Ten equal poles line the steel bell of a fan motor whose rotor turns outside its stator, which makes 200,000 pieces a year. The bell is bored to 130 mm for 80 mm from its mouth, down to a step 0.5 mm high; the twelve-tooth core inside is 112 mm across and lies 18 to 78 mm from the mouth, with 0.5 to 1 mm of running gap wanted, and other fixed parts come within the first 8 mm. Together the poles give 5.4 N m, so 0.54 N m each, at 1,550 rpm, and they must stay in place at 1,860 rpm in damp air from -25 to +40 °C.

Torque of 5.4 N m on a core 112 mm across and 60 mm long is a mean shear of 5.4 / (2π x 0.056² x 0.06) = 4.6 kPa. Ferrite gives that, costs little and doesn't rust, so it needs no coating in damp air. The segments are pressed, sintered and ground.

Each is 8.15 mm thick. The inner face at 56.8 mm radius leaves a 0.8 mm running gap, and the outer face leaves 0.05 mm for glue in the bell.

Rotation presses the magnet against the bell, so it needs no sleeve. The glue mainly has to carry the torque: 0.54 N m / 0.065 m = 8.3 N on about 2,200 mm².

It spans 32 of the 36 degrees for each pole, which leaves about 4 mm between neighbours for the gluing fixture. It stands on the bell's step and is 64 mm long, 2 mm past the core at each end. The long edges have 0.8 mm chamfers, because sharp ferrite edges chip.

The part in FreeCAD (millimetres):

```python
"""Magnet. z is the bell's axis; z = 0 is the middle of the magnet's length, 48 mm from the bell's mouth, and +z points to the mouth."""

import math
import FreeCAD as App
import Part
from FreeCAD import Vector

bell_r = 65
pole_arc = 32
magnet_length = 64
air_gap = 0.8
glue_gap = 0.05
core_r = 56


def polar(r, angle):
    return Vector(r * math.cos(math.radians(angle)), r * math.sin(math.radians(angle)), 0)


allow = 0

outer_r = bell_r - glue_gap + allow
inner_r = core_r + air_gap - allow
half_arc = pole_arc / 2

profile = Part.Wire([
    Part.Arc(polar(outer_r, -half_arc), polar(outer_r, 0), polar(outer_r, half_arc)).toShape(),
    Part.LineSegment(polar(outer_r, half_arc), polar(inner_r, half_arc)).toShape(),
    Part.Arc(polar(inner_r, half_arc), polar(inner_r, 0), polar(inner_r, -half_arc)).toShape(),
    Part.LineSegment(polar(inner_r, -half_arc), polar(outer_r, -half_arc)).toShape(),
])
part = Part.Face(profile).extrude(Vector(0, 0, magnet_length))
part.translate(Vector(0, 0, -magnet_length / 2))

corners = [e for e in part.Edges if abs(e.Length - magnet_length) < 1e-6]
part = part.makeChamfer(0.8, corners)

result = part
Part.show(result)
```
